- One of two upright cheeks of the cage at a robot's shoulder. The whole arm hangs from the cage.
- Datum: the shoulder shaft's axis, z up.
- The shaft, 15 mm in diameter, passes through both cheeks and turns the cage.
- Between the cheeks lie two decks, 10 mm thick, with their middles at z = -71 and -145. They hold the two bearings of a vertical shaft, which must stay in line.
- Thin skins cover front and rear, 74 mm apart inside.
- Load: the shaft drives with up to 58 Nm, shared by the two cheeks.
- A motor and wiring inside must stay within reach. The shaft must come out for service.
- 4 a year.

Half of 58 Nm has to pass from the shaft into this cheek. A 4 mm coiled pin through both does it: 29,000 / 15 = 1.9 kN on each shear plane, about 150 MPa. It goes in from the top edge, so the plate must be thicker than the pin. 8 mm leaves 2 mm on either side.

The pin's hole runs on into the upper window, and there a punch can drive the pin out again. Otherwise the shaft would never come off.

The cheek is 74 × 168 mm, laser-cut from 6061-T6. Two windows of 44 × 44 mm give access to motor and wires and save weight. The bars left between and below them lie just where the decks meet the plate. Each deck is held by two M3 screws, with two 4 mm dowels that keep its bearing in line with the other. The skins screw into M3 threads in the long edges.

The model, in build123d:

```python
"""Cage side, drawn lying flat: the origin is on the shoulder shaft's axis, halfway through the plate; y here is the brief's z (up), and z runs along the shaft."""

from math import acos, atan2, cos, hypot, sin
from build123d import *

X = Vector(1, 0, 0)
Y = Vector(0, 1, 0)
PITCH = {3: 0.5, 4: 0.7, 5: 0.8, 6: 1, 8: 1.25, 10: 1, 12: 1.75, 14: 1, 25: 1}  # M10, M14 and M25 are fine threads
CLEAR = {3: 3.4, 4: 4.5, 5: 5.5, 6: 6.6, 8: 9, 12: 13.5}
TAP_DEPTH = {3: 9, 4: 12, 5: 13, 6: 15, 8: 20, 10: 10, 12: 22}
DOWEL_HOLE = {4: 3.99, 6: 5.99}  # reamed P7, for an ISO 8734 dowel in aluminium, through both plates as they stand screwed together
SPRING_HOLE = {3: 3.05, 4: 4.05}  # drilled H12, for an ISO 8748 coiled pin, which takes up 0.1 of offset between hub and shaft
PLATE = 10
SHOULDER_D = 15
CAGE_W = 125
CAGE_D = 80
CAGE_TOP = 18
CAGE_LOW = -150
CAGE_T = 8
CAGE_SKIN = 3
CAGE_SHELF = -71
CAGE_SCREW_Y = (-26, 26)
CAGE_PIN_Y = (-16, 16)
CAGE_SCREW_Z, CAGE_WINDOWS, CAGE_WINDOW = (-14, -128), (-38, -106), (44, 44)


def belt(*wheels):
    """The outline that a taut belt takes anticlockwise round wheels (x, y, radius): no radius is a corner, a negative one a hollow."""
    wheels = [(*wheel, 0)[:3] for wheel in wheels]
    runs = []
    for (x0, y0, r0), (x1, y1, r1) in zip(wheels, wheels[1:] + wheels[:1]):
        out = atan2(y1 - y0, x1 - x0) - acos((r0 - r1) / hypot(x1 - x0, y1 - y0))
        runs.append((Vector(x0 + r0 * cos(out), y0 + r0 * sin(out)), Vector(x1 + r1 * cos(out), y1 + r1 * sin(out))))
    edges = []
    for (start, end), (onward, _) in zip(runs, runs[1:] + runs[:1]):
        edges.append(Edge.make_line(start, end))
        if (onward - end).length > 1e-6:
            edges.append(Edge.make_tangent_arc(end, end - start, onward))
    return Face(Wire(edges))


def panel(x0, x1, y0, y1, radius=0):
    """A rectangle between these edges."""
    return belt((x0 + radius, y0 + radius, radius), (x1 - radius, y0 + radius, radius), (x1 - radius, y1 - radius, radius), (x0 + radius, y1 - radius, radius))


def grid(xs, ys):
    return [(x, y) for x in xs for y in ys]


def both(value, middle=0):
    return (middle - value, middle + value)


def holes(diameter, points):
    """Round holes in the open sketch."""
    with Locations(*points):
        Circle(diameter / 2, mode=Mode.SUBTRACT)


def cut(profile, points, way):
    """Sinks a round tool of this profile (radius, depth) into the open part at each point."""
    tool = Solid.revolve(Face(Wire.make_polygon([(0, 0, 0)] + [(r, 0, depth) for r, depth in profile])), 360, Axis.Z)
    add([Plane(Vector(*point), z_dir=way).location * tool for point in points], mode=Mode.SUBTRACT)


def bored(diameter, depth, points, way):
    cut([(diameter / 2, 0), (diameter / 2, depth), (0, depth)], points, way)


def tapped(size, points, way, depth=None):
    """Blind tapped holes; the drill runs three pitches past the thread."""
    depth, core = depth or TAP_DEPTH[size], round(size - PITCH[size] + 0.01, 1)
    floor = depth + 3 * PITCH[size]
    cut([(size / 2, 0), (size / 2, depth), (core / 2, depth), (core / 2, floor), (0, floor + 0.3 * core)], points, way)


CAGE_FLOOR = CAGE_LOW + PLATE / 2
CAGE_INSIDE = (CAGE_W - 2 * CAGE_T, CAGE_D - 2 * CAGE_SKIN)

with BuildPart() as part:
    with BuildSketch():
        add(panel(*both(CAGE_INSIDE[1] / 2), CAGE_LOW, CAGE_TOP))
        holes(SHOULDER_D, [(0, 0)])
        holes(CLEAR[3], grid(CAGE_SCREW_Y, (CAGE_SHELF, CAGE_FLOOR)))
        holes(DOWEL_HOLE[4], grid(CAGE_PIN_Y, (CAGE_SHELF, CAGE_FLOOR)))
        with Locations(*grid([0], CAGE_WINDOWS)):
            RectangleRounded(*CAGE_WINDOW, 4, mode=Mode.SUBTRACT)
    extrude(amount=CAGE_T / 2, both=True)
    bored(SPRING_HOLE[4], CAGE_TOP - CAGE_WINDOWS[0] - CAGE_WINDOW[1] / 2, [(0, CAGE_TOP)], -Y)
    for way in (-1, 1):
        tapped(3, grid([way * CAGE_INSIDE[1] / 2], CAGE_SCREW_Z), X * -way, 8)

result = part.part
```
